Needed: a carrier for a small air-driven rotary unit, which turns parts end for end at the front right corner of a robot cell.

The cell's deck is a 20 mm aluminium plate that rises 15° to the rear. Datum: 2.5 mm down the slope from the middle of its top front edge.
- M6 threads in the deck, 11 mm deep: 354 mm right and 76 mm up the slope; 388 mm right and 34 mm up.
- The unit's shaft stands upright, 489 mm right and 72 mm ahead of the datum. Its top face is level with the datum.
- The unit is 50 mm square and hangs 58 mm down. Its 8 mm shaft rises from the top face, among three M4 threads on a 40 mm circle, one of them straight to the rear.
- A screen post begins 433 mm right and 97 mm up the slope.
- The screen's front edge is an upright lip, 415 to 433 mm right and 0 to 2 mm behind the datum. It begins 1.5 mm above the datum.
- Unit, holder and part weigh 6 N; turning takes 1 N m.
- Coolant mist. 100 a year.

The unit must stand level while its only support slopes by 15°. One fold along the deck's front edge settles that: the foot lies on the slope, the table runs out level, and no wedge is machined.

I use 4 mm aluminium 5052, which folds without cracking and suits the aluminium deck. It is laser cut, folded and left bare.

The foot takes two M6 screws in 6.6 mm holes and stays left of the screen post. The table swings out to the right, because the shaft stands 84 mm beyond the fold's end. It has a 14 mm hole for the shaft and three of 4.5 mm for the unit's screws.

The load is small: 6 N at 72 mm, over a fold 60 mm long, gives 432 / 160 = 2.7 MPa in bending. The shaft also stands 114 mm to the right of the fold's middle and twists it: 684 / 320 = 2.1 MPa in shear. Turning adds 1000 / 2400 = 0.4 MPa in bending. Together that is √(3.1² + 3 × 2.1²) = 4.8 MPa, and even soft 5052 yields only at about 65 MPa. Stiffness matters more for a repeatable pick-up, so a flange up to 34 mm deep hangs from the table's inner slanting edge.

The part in CadQuery (millimetres):

```python
"""Station bracket. The origin is the brief's datum. X runs right, Y up the slope and Z square to the deck, so the table, level in use, is drawn tilted by 15 degrees."""

import math
import cadquery as cq

SLOPE = 15


def tan(angle):
    return math.tan(math.radians(angle))


def setback(thick, angle):
    return (2 if angle > 0 else 1) * thick * tan(abs(angle) / 2)


CLEAR = {3: 3.4, 4: 4.5, 5: 5.5, 6: 6.6, 8: 9, 10: 11, 16: 17.5}
STATION_T, STATION_AT, STATION_SCREWS = 4, (489, 72), [(354, 76), (388, 34)]
STATION_EDGE = (345, 405)  # where the bracket leaves the deck


def web(table, start, end, deep):
    """A stiffening flange that hangs down and runs out toward its end."""
    t, back = STATION_T, setback(STATION_T, -90)
    relief = 2 * t + 1
    length = 0.76 * math.dist(start, end)
    corner = tuple(p + (q - p) * 0.12 for p, q in zip(start, end))
    edge = cq.Plane(origin=(*corner, 0), xDir=(end[0] - start[0], end[1] - start[1], 0), normal=(0, 0, 1))
    upright = cq.Plane(origin=edge.origin, xDir=edge.xDir, normal=edge.yDir * -1)

    notch = cq.Workplane(edge).center(length / 2, 0).rect(length + 2 * relief, 2 * back).extrude(t)
    bend = (
        cq.Workplane(upright)
        .workplane(offset=back)
        .rect(length, t, centered=False)
        .revolve(90, (0, -t), (-1, -t))
    )
    plate = (
        cq.Workplane(upright)
        .polyline([(0, -back), (length, -back), (length, -18), (length * 0.26 / 0.76, -deep), (0, -deep)])
        .close()
        .extrude(-t)
    )
    return table.cut(notch).union(bend).union(plate)


def make_station_bracket():
    t, back = STATION_T, setback(STATION_T, SLOPE)
    left, right = STATION_EDGE
    x, y = right - STATION_AT[0], STATION_AT[1]

    foot = (
        cq.Workplane("XY")
        .polyline([(left - (left - 330) * back / 104, back), (right, back), (right, 46), (352, 108), (330, 104)])
        .close()
        .pushPoints(STATION_SCREWS)
        .circle(CLEAR[6] / 2)
        .extrude(t)
    )
    bend = (
        cq.Workplane("XZ", origin=(left, back, 0))
        .rect(right - left, t, centered=False)
        .revolve(SLOPE, (0, 2 * t), (-1, 2 * t))
    )

    # The table is drawn flat, then tilted about the edge of the deck
    table = (
        cq.Workplane("XY")
        .polyline([(0, back), (right - left, back), (right - left, 52), (x + 56, 112), (x - 20, 128),
                   (x - 56, 100), (x - 56, 40), (x - 30, 12), (0, 12)])
        .close()
        .center(x, y)
        .circle(14 / 2)
        .polarArray(20, 270, 360, 3)
        .circle(CLEAR[4] / 2)
        .extrude(t)
    )
    table = (
        web(table, (x + 56, 112), (right - left, 52), 34)
        .rotate((0, 0, 0), (1, 0, 0), SLOPE)
        .rotate((0, 0, 0), (0, 0, 1), 180)
        .translate((right, 0, 0))
    )
    return foot.union(bend).union(table)


result = make_station_bracket()
```
